Four upright grab rails stand at the corners of an HO model tender, 200,000 a year in all. Each is fixed to a flat plastic (ABS) end wall, 1.1 to 1.5 mm thick, by three 1.1 mm holes in a vertical line, 9 mm apart. It should look like a round rail standing clear of the wall. Fingers brush and catch it whenever the model is lifted, but it has no working load. The wall's back is hidden.

A rail this small is best moulded whole with its pegs, and in ABS it can be solvent-cemented to the ABS wall. Two plates part it through the middle of rod and pegs, so nothing needs a slide.

The rod is 1.1 mm thick and its centre stands 1.3 mm out, which leaves 0.75 mm of daylight behind it. Rounded corners carry it into the wall.

Three 1 mm pegs fit the 1.1 mm holes with room for cement. They are 1.2 mm long, about the wall's thickness, and chamfered to find their holes. A 1.6 mm collar at each peg seats on the wall and covers the hole's edge. The middle peg also props the rod halfway, and its end takes the gate, so the mark is hidden inside the wall.

CAD program (FreeCAD, mm):

```python
"""Grab rail. Its shoulders bear on x = 0."""

import math

import FreeCAD as App
import Part
from FreeCAD import Vector

GRAB_D = 1.1
GRAB_OUT = 1.3
GRAB_L = 18
GRAB_BEND = 0.7
PEG_D = 1
PEG_L = 1.2
PEG_COLLAR = 1.6
LEAD_IN = 0.3

X = Vector(1, 0, 0)

half = GRAB_L / 2
straight = GRAB_OUT - GRAB_BEND
mid = GRAB_BEND * math.sqrt(0.5)
p1 = Vector(0, 0, -half)
p2 = Vector(straight, 0, -half)
p3 = Vector(GRAB_OUT, 0, -half + GRAB_BEND)
p4 = Vector(GRAB_OUT, 0, half - GRAB_BEND)
p5 = Vector(straight, 0, half)
p6 = Vector(0, 0, half)
path = Part.Wire([
    Part.LineSegment(p1, p2).toShape(),
    Part.Arc(p2, Vector(straight + mid, 0, -half + GRAB_BEND - mid), p3).toShape(),
    Part.LineSegment(p3, p4).toShape(),
    Part.Arc(p4, Vector(straight + mid, 0, half - GRAB_BEND + mid), p5).toShape(),
    Part.LineSegment(p5, p6).toShape(),
])
profile = Part.Wire([Part.Circle(p1, X, GRAB_D / 2).toShape()])
rail = path.makePipeShell([profile], True, False)

parts = [Part.makeCylinder(PEG_D / 2, GRAB_OUT, Vector(0, 0, 0), X)]
posts = [-GRAB_L / 2, 0, GRAB_L / 2]
for z in posts:
    parts.append(Part.makeCylinder(PEG_COLLAR / 2, 0.3, Vector(0, 0, z), X))
    parts.append(Part.makeCylinder(PEG_D / 2, PEG_L, Vector(-PEG_L, 0, z), X))
rail = rail.multiFuse(parts).removeSplitter()

tips = [e for e in rail.Edges if abs(e.CenterOfMass.x + PEG_L) < 1e-4]
result = rail.makeChamfer(LEAD_IN / 2, tips)
Part.show(result)
```
